Eight RJ45 ports in one insulating body, for either row of a patch panel. Datum: centre of its face; mm.

- Ports to IEC 60603-7 at 18.5 pitch, floor 3.2 below centre, latch always up.
- It wears a 0.2 metal shell in a 145.6 x 16.5 window. Shell fingers, 3 wide, bend 5.5 deep into both sides of each port.
- Two 4.2 posts pass through vertically at x ±37, 6.8 behind the face.
- A 142 wide, 1.6 thick board enters from behind to 11.2. It lies 4.15 to 5.75 below centre in one row, and as far above in the other.
- Eight springs per port, 0.46 wide at 1.02 pitch, come from behind. Their tips, 2.5 behind the face, sink below the floor and must not touch each other. Their carrier, 10.2 wide, starts 15.2 behind the face.
- Loads: 30 N plugging, 50 N pull on a latched plug.
- UL 94 V-0, indoors. 120,000 a year.

Thin walls, close fits and V-0 point to injection moulded PBT with 30% glass. The body is 144.6 x 15.7, which leaves 0.3 at the sides and 0.2 above and below once the shell is on.

Each port narrows to 11.9 x 6.8 at its back, 8.7 deep, where a wall stops the plug. The latch catches behind two shoulders, 2.4 behind the face and 1.1 wide each. They are cored from behind, so no port needs a slide.

The posts pass between ports through 4.4 holes, with about 1.1 mm of wall to the port and 0.75 to its side pockets. These holes run across the mould's opening, so two slides form them.

Board slots above and below the middle let the one moulding serve both rows.

Under the floor, a comb with 0.6 grooves guides the spring tips. Its teeth are 0.42 thick, so I keep them only 0.8 long. Pockets beside each port give the shell's fingers room to spread.

CAD program (CadQuery, mm):

```python
"""Jack housing."""

from math import radians, tan
import cadquery as cq

PORT_PITCH = 18.5
ROW_PITCH = 19.5
PORT_X = [(i - 3.5) * PORT_PITCH for i in range(8)]
GAP_X = [(i - 3) * PORT_PITCH for i in range(7)]
SIDES = 1, -1
POST_X, POST_Y = GAP_X[1::4], 7  # POST_Y is measured from the shell's front
POST_HOLE = 4.4
GANG_W, GANG_H = 144.6, 15.7
GANG_D = 20.6
PORT_W, PORT_H, PORT_D = 11.9, 6.8, 8.7
LATCH_W, NOTCH_W, CATCH_Y = 6.3, 4.06, 2.4
FLOOR, STEP_Z, NOTCH_Z = -3.2, 5.1, 6.8
WALL, BACK_WALL, GAP_W, WEB = 0.9, 1.5, 3.5, 2.4
CHANNEL_W, CHANNEL_TOP, ROOF = 8.9, 0.2, 4.7
COMB_W, COMB_Y, COMB_SLANT = 0.6, (2.2, 3), 0.9  # grooves under the port's floor keep the contacts' tips apart as they sink
DRAFT = 0.5
PLAY = 0.1
SHIELD_T = 0.2
SHIELD_R = 0.4
MOUTH_W = 13.2
FINGER_W = 3
FINGER_L = 4.9
FINGER_ROOM = 0.6
CURL_L = 0.6
FINGER_DRAFT = 2
FINGER_Z = FLOOR + PORT_H / 2
PIN_PITCH = 1.02
PIN_X = [(3.5 - i) * PIN_PITCH for i in range(8)]  # pins 1 to 8
KNEE_Y = 6
BOARD_W, BOARD_Y, BOARD_T, BOARD_Z = 142, (11.2, 56.4), 1.6, 4
BOARD_TOP = BOARD_Z + BOARD_T
GANG_POST_Y = POST_Y - SHIELD_T


def slope(degrees):
    return tan(radians(degrees))


def front(y):
    """A workplane (x, z) at depth y; negative amounts extrude rearward."""
    return cq.Workplane("XZ", origin=(0, y, 0))


def face_cores():
    """What is hollowed from the face: room for the plugs, their latches and the shield's fingers, and pockets before the posts."""
    grow, ports = 2 * PORT_D * slope(DRAFT), [(x, FINGER_Z) for x in PORT_X]
    plugs = front(0).pushPoints(ports).rect(PORT_W + grow, PORT_H + grow).extrude(-PORT_D, taper=DRAFT)
    fingers = (
        front(0)
        .pushPoints(ports)
        .rect(MOUTH_W, FINGER_W + 2 * FINGER_ROOM)
        .extrude(-(FINGER_L + CURL_L + FINGER_ROOM), taper=FINGER_DRAFT)
    )
    latches = front(0).pushPoints([(x, STEP_Z / 2) for x in PORT_X]).rect(LATCH_W, STEP_Z).extrude(-CATCH_Y)
    notches = front(0).pushPoints([(x, NOTCH_Z / 2) for x in PORT_X]).rect(NOTCH_W, NOTCH_Z).extrude(-CATCH_Y)
    pockets = (
        front(0)
        .pushPoints([(x, 0) for x in POST_X])
        .rect(GAP_W, GANG_H - 2 * BACK_WALL)
        .extrude(POST_HOLE / 2 + BACK_WALL - GANG_POST_Y, taper=DRAFT)
    )
    return plugs.union(fingers).union(latches).union(notches).union(pockets)


top, slot = GANG_H / 2 - WALL, (ROW_PITCH / 2 - BOARD_TOP - 2 * PLAY, ROW_PITCH / 2 - BOARD_Z + 2 * PLAY)
cores = [  # from behind: places, width, bottom, top, and the depth of the tip
    (PORT_X, LATCH_W + 2 * GANG_D * slope(DRAFT), CHANNEL_TOP - 1, top, CATCH_Y),  # latch and plug nose
    (PORT_X, PORT_W, ROOF, top, CATCH_Y),
    (PORT_X, CHANNEL_W + 2 * GANG_D * slope(DRAFT), -top, CHANNEL_TOP, COMB_Y[1] + COMB_SLANT),  # contacts
    (PORT_X, PORT_W, -top, top, PORT_D + BACK_WALL),  # risers and carrier
    *[([0], BOARD_W + 4 * PLAY, *sorted(side * z for z in slot), BOARD_Y[0] - PLAY) for side in SIDES],  # the board of either row
    *[(places, GAP_W, *sorted((side * WEB / 2, side * top)), tip) for side in SIDES  # between the ports
      for places, tip in (([x for x in GAP_X if x not in POST_X], BACK_WALL), (POST_X, GANG_POST_Y + POST_HOLE / 2 + BACK_WALL))]]
rear = GANG_W / 2 - GANG_D * slope(DRAFT)

housing = (
    cq.Workplane("XY", origin=(0, 0, -GANG_H / 2))
    .polyline([(-GANG_W / 2, 0), (GANG_W / 2, 0), (rear, GANG_D), (-rear, GANG_D)])
    .close()
    .extrude(GANG_H)
    .faces("<Y")
    .edges()
    .chamfer(SHIELD_R)
)
post_holes = (
    cq.Workplane("XY", origin=(0, 0, -GANG_H / 2))
    .pushPoints([(x, GANG_POST_Y) for x in POST_X])
    .circle(POST_HOLE / 2)
    .extrude(GANG_H)
)
housing = housing.cut(post_holes).cut(face_cores())

for places, width, z0, z1, tip in cores:
    core = (
        front(GANG_D)
        .pushPoints([(x, (z0 + z1) / 2) for x in places])
        .rect(width, z1 - z0)
        .extrude(GANG_D - tip, taper=DRAFT)
    )
    housing = housing.cut(core)

# the comb's slanted face, then its grooves
for places, width, y in ((PORT_X, CHANNEL_W, COMB_Y[1]), ([port + x for port in PORT_X for x in PIN_X], COMB_W, COMB_Y[0])):
    groove = (
        cq.Workplane("YZ", origin=(-width / 2, 0, 0))
        .polyline([(y, FLOOR), (y + COMB_SLANT, 2 * PLAY - top), (KNEE_Y, 2 * PLAY - top), (KNEE_Y, 0), (y, 0)])
        .close()
        .extrude(width)
        .val()
    )
    grooves = cq.Workplane("XY").pushPoints([(x, 0) for x in places]).eachpoint(lambda loc: groove.moved(loc))
    housing = housing.cut(grooves)

result = housing
```
